- Upper half of a hollow control flap on a drone's wing; the lower half is bonded to it. Two per aircraft, 120 a year.
- Datum: the hinge line, and the middle between the two hinge brackets.
- The brackets stand at ±120 mm. Each is 6 mm wide and reaches in from the front, with a neck 7 mm high.
- The flap turns ±35° on them.
- Room along the hinge line: 204.5 mm to one side and 205.5 to the other.
- The wing is 24 mm thick at the hinge line, and its trailing edge lies 122 mm behind.
- Propeller wash loads it with up to 1.1 kPa. It stands in sun and rain.

The flap must turn inside the wing without opening a gap, so its nose is a 12 mm radius about the hinge line, which matches the 24 mm wing. Flat flanks run back from it.

It is formed from polycarbonate sheet, 1.2 mm thick and 405 mm long, which leaves at least 2 mm free at each end. With the lower half it closes into a tube, and that gives the stiffness in twist.

The flanks would meet 121 mm behind the hinge. I cut them at 112 mm, where the finished edge is 1.8 mm thick, because a feather edge would chip. Two sheets of 1.2 mm are too thick for that, so after forming, the last 4 mm of each half are sanded flat on the inside, down to 0.8 mm at the edge.

Two slots, 8 mm wide, clear the brackets by 1 mm a side. They reach back to 6 mm ahead of the hinge line, which is 60° round the nose. The tightest place is the skin's inner face, 10.8 mm from the hinge line. There the slot's end lies 56° round, and the bracket's neck takes 19° and the travel 35°, together 54°. That leaves 0.4 mm, and 0.3 mm at the slot's rounded corners. The ribs beside the brackets let the flap slide 0.3 mm either way, which takes the corners down to 0.1 mm. So the neck clears the slot's end as drawn, but formed sheet isn't trimmed that closely, and a jammed flap can bring the aircraft down. The slots in both halves must end 5 mm ahead of the hinge line instead of 6, which leaves over 1 mm.

The part in FreeCAD (millimetres):

```python
"""Outer elevon top."""

import math
import FreeCAD as App
import Part
from FreeCAD import Vector

WALL = 1.2
SEAM = 0.08  # half the bond line where two skins meet
JOINT_X = 820
HINGE_R = 12
ELEVONS = {"Inner": (290, JOINT_X - 1, 160), "Outer": (JOINT_X + 1, 1226, 120)}
ELEVON_CHORD = 112
ELEVON_EDGE = 0.9
BRACKET_SLOT = 6
BRACKET_W = 6


def elevon_length(name):
    return ELEVONS[name][1] - ELEVONS[name][0]


def elevon_section(x, depth=0):
    """A round nose about the hinge line and a wedge behind it."""
    lean = math.asin(HINGE_R / math.hypot(ELEVON_CHORD, ELEVON_EDGE)) - math.atan2(ELEVON_EDGE, ELEVON_CHORD)
    radius = HINGE_R - depth
    y, z = radius * math.sin(lean), radius * math.cos(lean)
    top, bottom = Vector(x, y, z), Vector(x, y, -z)
    tail = Vector(x, radius / math.sin(lean), 0)
    nose = Part.Arc(top, Vector(x, -radius, 0), bottom).toShape()
    lower = Part.LineSegment(bottom, tail).toShape()
    upper = Part.LineSegment(tail, top).toShape()
    return Part.Face(Part.Wire([nose, lower, upper]))


def elevon_slots(name):
    """Room for the hinge brackets in the nose."""
    width = BRACKET_W + 2
    slots = []
    for x in (-ELEVONS[name][2], ELEVONS[name][2]):
        slot = Part.makeBox(width, 20, 40, Vector(x - width / 2, -BRACKET_SLOT - 20, -20))
        upright = [e for e in slot.Edges if e.BoundBox.ZLength > 39]
        slots.append(slot.makeFillet(1.6, upright))
    return slots


def elevon_skin(name):
    length = elevon_length(name)
    along = Vector(length, 0, 0)
    outside = elevon_section(-length / 2).extrude(along)
    inside = elevon_section(-length / 2, WALL).extrude(along)
    upper_half = Part.makeBox(length + 20, ELEVON_CHORD + 50, 50 - SEAM, Vector(-length / 2 - 10, -50, SEAM))
    skin = outside.cut(inside).common(upper_half)
    for slot in elevon_slots(name):
        skin = skin.cut(slot)
    return skin.removeSplitter()


result = elevon_skin("Outer")
Part.show(result)
```
